This housing joins the swivel of a washed-down robot arm to its shoulder drive. Datum: the point where the vertical swivel axis crosses the level shoulder axis.

Below, it stands on a steel sensor hub, 72 mm across, whose end is 91 mm under the datum: twelve M6 on a 60 mm circle, and a 5 mm pin between two of them. The hub rises from a 115 mm disc, 9 mm lower. The harness comes up through the hub, in a bush that needs a 48 mm hole in your part. Two grease ports lie on the screw circle, in line with the shoulder axis; leave holes to them. The fixed neck, 186 mm across, ends 111 mm under the datum; leave a 2 mm gap for its seal. The seal runs on a steel ring, 178 by 186 mm and 1 mm thick, let into your end face.

To one side it carries the shoulder drive: a 170 mm flange seated 68 mm out, twelve M6 on 158 mm. The lower arm, 182 mm across, begins 106 mm out. The drive's plugs reach 32 mm past the datum.

A sheet dome, 212 mm across with six M4 on 202 mm, closes whatever opening you need. Steady moment is 380 N m, about 580 in an emergency stop. We need 300 a year.

The hub must be screwed up from inside and the shoulder drive wired there, so one opening has to serve both. The drive's own screws go in from the barrel's end. I make the body a ball of 111 mm radius and cut it off at 45°, 33 mm from the datum. The opening is 184 mm clear. Before the drive goes in, a straight key reaches all twelve hub screws; afterwards a hand reaches the plugs behind it.

A cored sand casting in A356 gives this closed shape with 5 mm walls. At 300 a year a pattern pays, where a die would not. Three joint faces are milled: the neck, the drive's seat and the dome's rim.

The drive sits in a 170 mm bore, 36 mm deep, on a ledge 21 mm thick that takes the M6 threads. The hub enters a 3 mm deep H7 pilot, and its screws clamp a 10 mm web. A step at the barrel's end holds the next face seal. The dome's O-ring groove lies inside its screw circle, so the screw holes stay outside the seal. The casting is polished and nickel plated for washing.

The part in build123d (millimetres):

```python
"""Shoulder housing."""

import math
from dataclasses import dataclass, replace
from build123d import *

SHOULDER_HEIGHT = 275
LEAD_IN = 0.5
PITCH = {2: 0.4, 3: 0.5, 4: 0.7, 5: 0.8, 6: 1, 8: 1.25}
CLEARANCE = {3: 3.4, 4: 4.5, 5: 5.5, 6: 6.6, 8: 9, 12: 14}
WALL = 5
PAST = 3
JOINT_GAP, SEAL_WIDTH, SEAL_STEP, WEAR_RING, WEAR_WIDTH, WEAR_PLAY = 2, 3.5, 2, 1, 4, 0.2
MARK_D, MARK_DEPTH, MARK_LENGTH = 3, 0.5, 8  # a flute on each side of a seal: in line, the axis is at zero
COVER_SCREW, COVER_THREAD = 4, 8.2


@dataclass(frozen=True)
class Motor:
    """The motor end of a drive. z runs toward the output, from the seat in the casting."""
    tag: str
    od: float
    stack: float
    winding: float
    gap_d: float
    bore: float
    cup: float
    floor: float
    front_z: float
    front: tuple
    rear: tuple
    seal: tuple
    tube_seal: tuple
    tube_bore: float
    shaft_bore: float
    nose_d: float
    nose_pcd: float
    brake: tuple
    brake_pcd: float
    post_pcd: float
    ring_seat: float
    socket_r: float
    board_d: float
    mouth_d: float
    plug_r: float
    torque: float
    brake_torque: float

    spring_z = property(lambda m: m.front_z + m.front[2])
    seal_z = property(lambda m: m.spring_z + SPRING + 1)
    stack_z = property(lambda m: m.floor - 1.5 - m.winding)
    cup_z = property(lambda m: m.stack_z - m.stack - m.winding - 3.5)
    brake_z = property(lambda m: m.cup_z - SHIELD)
    rear_z = property(lambda m: m.brake_z + LOW_SPIGOT)
    reader_z = property(lambda m: m.brake_z - m.brake[2])
    fast_z = property(lambda m: m.reader_z - 0.5 - ENCODER_RING)
    slow_z = property(lambda m: m.fast_z - RING_GAP - ENCODER_RING)
    board_z = property(lambda m: m.reader_z - POST)
    tail_z = property(lambda m: m.board_z + 1)
    shield_pcd = property(lambda m: (m.od + m.cup) / 2)
    tube = property(lambda m: m.tube_seal[0])
    tail = property(lambda m: (m.tube, m.tube + 7, 4))
    flats = property(lambda m: m.ring_seat + 0.2)
    channel_r = property(lambda m: m.socket_r - 0.3)
    notch_r = property(lambda m: m.socket_r + SOCKET_OFFSET - SOCKET_BODY[1] / 2 - 0.5)
    board_hole = property(lambda m: m.mouth_d + 0.4)


@dataclass(frozen=True)
class Gear:
    """The output end of a drive: hat-type strain wave set, crossed roller bearing and torque sensor"""
    size: int
    motor: Motor
    pitch_d: float
    od: float
    pcd: float
    screw: int
    flange: float
    bearing: float
    spline_d: float
    spline_pcd: float
    spline: float
    disc: float
    slot: float
    spoke: float
    root: float
    hub_pcd: float
    hub_screw: int
    hub_count: int
    hub_pitch: float
    web: float
    lengths: tuple  # of the screws into casting, inner ring, hub and outer ring
    grease_at: float = 0  # degrees round the hub to the first grease port

    brim_bore = property(lambda g: g.spline_d + 2.5)
    ring_z = property(lambda g: g.flange + BRIM + g.bearing)
    spline_z = property(lambda g: g.ring_z + 1)
    sensor_z = property(lambda g: g.spline_z + g.spline)
    spoke_z = property(lambda g: g.sensor_z + SENSOR_RELIEF)
    disc_z = property(lambda g: g.sensor_z + g.disc)
    out_z = property(lambda g: g.disc_z + g.screw + 1 + PILOT)
    tube_z = property(lambda g: g.out_z - LEAD_GROOVE[1] - 1)
    relief_z = property(lambda g: (g.spoke_z + g.tube_z) / 2)
    nose_z = property(lambda g: g.sensor_z - 9)
    thread = property(lambda g: g.lengths[0] - g.ring_z + 2 * PITCH[g.screw])
    hub_thread = property(lambda g: g.lengths[2] - CLAMP_RING - g.web + 2 * PITCH[g.hub_screw])
    hub = property(lambda g: g.hub_pcd + 2 * g.hub_screw)
    way = property(lambda g: g.hub_pcd - 2 * g.hub_screw)
    slot_r = property(lambda g: (g.hub + 1 + g.slot) / 2)
    throat = property(lambda g: g.pcd - 3 * g.screw)
    ledge = property(lambda g: 3 * g.screw + 3)
    brim_ring = property(lambda g: gear_ring(g.spline_d + 4))
    spline_ring = property(lambda g: gear_ring(2 * g.slot_r + g.slot + 1))
    nose_ring = property(lambda g: bore_ring(g.motor.tube_seal[1], FINE_CORD))
    tube_ring = property(lambda g: ORing(g.motor.tube + THIN_CORD, THIN_CORD))


SHIELD = 8
LOW_SPIGOT = 1.5
SPRING = 1.5
POST = 15
PILOT = 3
BRIM = 5
GEAR_SCREWS = 12
CLAMP_RING = 3
SEAT_PILOT = 6
SOCKET_OFFSET = 2.5
SOCKET_BODY = (10, 8, 1)
ENCODER_RING = 3.6
RING_GAP = 0.7
GREASE_WAY = 3.4
SENSOR_RELIEF = 0.8
LEAD_GROOVE = (3, 6)
DOWEL_AT = 90
DOWEL_HOLE = 5.05
LARGE = Motor("85", od=85, stack=23, winding=5.5, gap_d=63, bore=51, cup=98, floor=2, front_z=6, front=(50, 65, 7), rear=(40, 52, 7),
              seal=(50, 58, 4), tube_seal=(30, 37, 4), tube_bore=27, shaft_bore=32, nose_d=72, nose_pcd=43, brake=(38, 84, 18),
              brake_pcd=74, post_pcd=74, ring_seat=36, socket_r=38, board_d=92, mouth_d=33, plug_r=37, torque=2.4, brake_torque=5)
LONG = replace(LARGE, stack=32, torque=3.5)  # the shoulder's: everything behind its stator is the large motor's
GEAR_40 = Gear(40, LONG, pitch_d=102, od=170, pcd=158, screw=6, flange=6, bearing=29, spline_d=135, spline_pcd=122, spline=17, disc=14,
               slot=11, spoke=3, root=2.2, hub_pcd=70, hub_screw=8, hub_count=12, hub_pitch=30, web=13, lengths=(50, 40, 30, 16))
GEAR_32 = Gear(32, LARGE, pitch_d=82, od=142, pcd=132, screw=5, flange=4, bearing=23, spline_d=110, spline_pcd=100, spline=14, disc=12,
               slot=8, spoke=2.7, root=1.7, hub_pcd=60, hub_screw=6, hub_count=12, hub_pitch=30, web=10, lengths=(40, 35, 25, 16))


def frame(x, z, tilt):
    """A place in a link's middle plane, its z tilted toward +x."""
    return Pos(x, 0, z) * Rot(0, tilt, 0)


@dataclass(frozen=True, eq=False)
class Joint:
    """Where two links meet: the drive's seat in the housing that holds it, and the same place in the link that it turns."""
    gear: Gear
    radius: float
    depth: float  # of the seat under the housing's end face
    in_housing: Location
    in_link: Location
    room: float = 0  # to which both links are bored out round the drive, where weight counts most
    mark: float = 0  # degrees round the seal to the zero marks

    mouth = property(lambda j: j.depth + JOINT_GAP)


@dataclass(frozen=True, eq=False)
class Opening:
    """A ball cut off on a slant, for a dome or a cap."""
    ball: float
    centre: Location
    height: float
    angles: tuple
    width: float = 12  # of its rim
    inset: float = 6  # of its screws
    seat: float = 5  # of their heads, above a cast cover's joint face

    at = property(lambda o: o.centre * Pos(0, 0, o.height))
    radius = property(lambda o: round(math.sqrt(o.ball ** 2 - o.height ** 2), 1))
    screw_r = property(lambda o: round(o.radius - o.inset))
    spots = property(lambda o: [polar(o.screw_r, a) for a in o.angles])


@dataclass(frozen=True)
class ORing:
    """An O-ring as it lies in its groove"""
    mean: float
    cord: float

    name = property(lambda o: f"O-ring {int(o.mean - o.cord)}")
    width = property(lambda o: O_GROOVES[o.cord][0])
    depth = property(lambda o: O_GROOVES[o.cord][1])


FINE_CORD, THIN_CORD, THICK_CORD = 1, 1.5, 2.5
O_GROOVES = {FINE_CORD: (1.3, 0.75), THIN_CORD: (2, 1.15), THICK_CORD: (3.2, 1.9)}  # width, depth


def gear_ring(inside):
    """The ring in a face groove of a gear set."""
    return ORing(inside + O_GROOVES[FINE_CORD][0], FINE_CORD)


def bore_ring(bore, cord):
    """The ring on a spigot that seals in this bore."""
    return ORing(bore - 2 * O_GROOVES[cord][1] + cord, cord)


SEAT_1 = 116
SEAT_2 = -68
CLOCKING = -30  # of drive 1 in the base, so that the harness leaves between the plugs of its board
AXIS_1 = Joint(GEAR_32, 93, 48, frame(0, SEAT_1, 0) * Rot(0, 0, CLOCKING), frame(0, SEAT_1 - SHOULDER_HEIGHT, 0))
AXIS_2 = Joint(GEAR_40, 91, 36, frame(SEAT_2, 0, -90), frame(SEAT_2, 0, -90))
SIX = (30, 90, 150, 210, 270, 330)
SHOULDER_RIM = Opening(111, frame(0, 0, 45), 33, SIX, width=14, inset=5)
RIM_DEPTH = 12
SHOULDER_SEAL = ORing(192.5, THICK_CORD)


def polar(radius, angle):
    return radius * math.cos(math.radians(angle)), radius * math.sin(math.radians(angle))


def circle_of(pcd, count, start=None):
    """A bolt circle; without a start, it straddles the x axis."""
    return [polar(pcd / 2, (180 / count if start is None else start) + 360 * k / count) for k in range(count)]


def gear_spots(g):
    return circle_of(g.pcd, GEAR_SCREWS)


def hub_spots(g):
    """Two rows, with the dowel and the lead's groove between them."""
    row = g.hub_count // 2
    return [polar(g.hub_pcd / 2, side + g.hub_pitch * (k - (row - 1) / 2)) for side in (0, 180) for k in range(row)]


def dowel_spot(g):
    return polar(g.hub_pcd / 2, DOWEL_AT)


def grease_spots(g):
    """Grease goes in at one port and comes out at the other; key and nozzle reach them through the link's web."""
    return circle_of(g.hub_pcd, 2, g.grease_at)


def half_section(profile):
    """A closed (r, z) outline. A third number rounds that corner, or chamfers it if negative."""
    with BuildSketch() as sketch:
        with BuildLine():
            Polyline([corner[:2] for corner in profile], close=True)
        make_face()
        for r, z, size in (corner for corner in profile if len(corner) == 3):
            (fillet if size > 0 else chamfer)(sketch.vertices().sort_by_distance((r, z, 0))[0], abs(size))
    return sketch.face()


def turned(profile, at=Location()):
    with BuildPart() as part:
        revolve(Plane.XZ * half_section(profile), Axis.Z)
    return at * part.solid()


def ring(bore, outside, z0, z1, at=Location()):
    return turned([(bore / 2, z0), (outside / 2, z0), (outside / 2, z1), (bore / 2, z1)], at)


def ball(radius, at):
    with BuildPart() as part:
        Sphere(radius)
    return at * part.solid()


def blend(first, second, radius):
    """Two bodies joined, with a fillet where they meet."""
    with BuildPart() as part:
        add(first)
        add(second)
        fillet([e for e in part.edges() if e.length > 0.01 and all(b.shell().distance_to(e @ 0.5) < 0.01 for b in (first, second))], radius)
    return part.solid()


def cut(shape):
    add(shape, mode=Mode.SUBTRACT)


def down(z):
    """The frame of a face at z that looks toward -z."""
    return Pos(0, 0, z) * Rot(180, 0, 0)


def drill(at, spots, d, depth):
    with Locations([at * Pos(x, y) for x, y in spots]):
        Cylinder(d / 2, depth, align=(Align.CENTER, Align.CENTER, Align.MAX), mode=Mode.SUBTRACT)


def tap(at, spots, d, depth):
    """Blind threads, drilled two pitches deeper."""
    core, floor = (d - PITCH[d]) / 2, depth + 2 * PITCH[d]
    hole = turned([(0, 0), (d / 2, 0), (d / 2, -depth), (core, -depth), (core, -floor), (0, -floor)])
    cut([at * Pos(x, y) * hole for x, y in spots])


def face_groove(at, seal):
    cut(ring(seal.mean - seal.width, seal.mean + seal.width, -seal.depth, 0, at))


def mark_spot(j):
    return polar(j.radius + MARK_D / 2 - MARK_DEPTH, j.mark)


def housing_mark(j, at=Location()):
    drill(at * Pos(0, 0, j.depth), [mark_spot(j)], MARK_D, SEAL_STEP + MARK_LENGTH)


def link_mark(j, at=Location()):
    drill(at * Pos(mark_spot(j)) * down(j.mouth), [(0, 0)], MARK_D, WEAR_RING + MARK_LENGTH)


def wear_seat(j):
    """Diameter of the step that centres a wear ring."""
    return 2 * (j.radius - WEAR_WIDTH) - WEAR_PLAY


def pocket_steps(j):
    """(diameter, floor) of the stepped pocket with which a link covers the drive's bearing, sensor and hub."""
    g = j.gear
    steps = [(j.room or g.od + 2, g.ring_z + g.screw + 2), (g.spline_d + 9, g.out_z - PILOT), (g.hub, g.out_z)]
    return [step for step in steps if step[1] > j.mouth]


def pocket_profile(j, steps):
    corners, z = [], j.mouth
    for d, floor in steps:
        corners += [(d / 2, z, -LEAD_IN) if d == j.gear.hub else (d / 2, z), (d / 2, floor)]
        z = floor
    return corners + [(j.gear.way / 2, z), (j.gear.way / 2, z + j.gear.web)]


def output_boss(j):
    """The metal round that pocket."""
    g, steps = j.gear, pocket_steps(j)
    foot = (steps[0][1] if len(steps) == 3 else j.mouth) + WALL + 2
    r, top = steps[-2][0] / 2 + WALL + 1, g.out_z + g.web
    return turned([(0, j.mouth - 9), (j.radius + 9, j.mouth - 9), (j.radius + 9, foot), (r, foot), (r, top, 3), (0, top)], j.in_link)


def output_pocket(j):
    g = j.gear
    cut(turned([(0, j.mouth - 1), (pocket_steps(j)[0][0] / 2, j.mouth - 1), *pocket_profile(j, pocket_steps(j))[1:], (0, g.out_z + g.web)], j.in_link))
    drill(j.in_link * down(g.out_z), hub_spots(g), CLEARANCE[g.hub_screw], g.web)
    drill(j.in_link * Pos(0, 0, g.out_z + g.web), [dowel_spot(g)], DOWEL_HOLE, g.web)
    drill(j.in_link * Pos(0, 0, g.out_z + g.web), grease_spots(g), GREASE_WAY, g.web)
    link_mark(j, j.in_link)
    cut(ring(wear_seat(j), 2 * j.radius + 6, j.mouth - 1, j.mouth + WEAR_RING, j.in_link))


def seat_ledge(j):
    """The ring of metal on which a drive is screwed down."""
    g = j.gear
    return turned([(g.throat / 2, -g.ledge, 3), (j.radius + 30, -g.ledge), (j.radius + 30, j.depth + 9), (g.throat / 2, j.depth + 9)], j.in_housing)


def drive_seat(j, depth=None):
    g, depth = j.gear, depth or (SEAT_PILOT if j.room else j.depth)
    if j.room:
        cut(ring(0, j.room, depth, j.depth, j.in_housing))
    cut(turned([(0, 0), (g.od / 2, 0), (g.od / 2, depth - LEAD_IN), (g.od / 2 + LEAD_IN, depth), (0, depth)], j.in_housing))
    tap(j.in_housing, gear_spots(g), g.screw, g.thread)


def seal_step(j):
    housing_mark(j, j.in_housing)
    cut(ring(2 * (j.radius - SEAL_WIDTH), 2 * j.radius + 6, j.depth - SEAL_STEP, j.depth + 1, j.in_housing))


def rim_ledge(o):
    return turned([(o.radius - o.width, -RIM_DEPTH, 3), (o.radius + 20, -RIM_DEPTH), (o.radius + 20, 9), (o.radius - o.width, 9)], o.at)


def cut_off(o, stock=0):
    split(bisect_by=Plane(o.at).offset(stock), keep=Keep.BOTTOM)


def shoulder_skin(stock=0, wall=0):
    neck = ring(0, 2 * (AXIS_1.radius - wall), AXIS_1.mouth - stock, SHOULDER_HEIGHT - SEAT_1, AXIS_1.in_link)
    barrel = ring(0, 2 * (AXIS_2.radius - wall), SEAT_2, AXIS_2.depth + stock, AXIS_2.in_housing)
    with BuildPart() as skin:
        add(blend(blend(neck, ball(SHOULDER_RIM.ball - wall, Location()), 40 + wall), barrel, 10 + wall))
        cut_off(SHOULDER_RIM, stock)
        cut(ring(0, 2 * AXIS_1.radius - 30, 0, AXIS_1.mouth - stock, AXIS_1.in_link))
        cut(ring(0, 2 * AXIS_2.radius - 30, AXIS_2.depth + stock, 60, AXIS_2.in_housing))
    return skin.solid()


def housing_room(skin, carried_by, holds, rim):
    with BuildPart() as room:
        add(skin(PAST, WALL))
        cut(output_boss(carried_by))
        cut(seat_ledge(holds))
        cut(rim_ledge(rim))
    return room.solids().sort_by(SortBy.VOLUME)[-1]


def housing(skin, carried_by, holds, rim):
    """Screwed on one drive's sensor, it holds another drive under a dome."""
    with BuildPart() as part:
        add(skin())
        cut(housing_room(skin, carried_by, holds, rim))
        output_pocket(carried_by)
        drive_seat(holds)
        seal_step(holds)
        tap(rim.at, rim.spots, COVER_SCREW, COVER_THREAD)
    return part.part


SHOULDER = (shoulder_skin, AXIS_1, AXIS_2, SHOULDER_RIM)

with BuildPart() as part:
    add(housing(*SHOULDER))
    face_groove(SHOULDER_RIM.at, SHOULDER_SEAL)

result = part.part
```
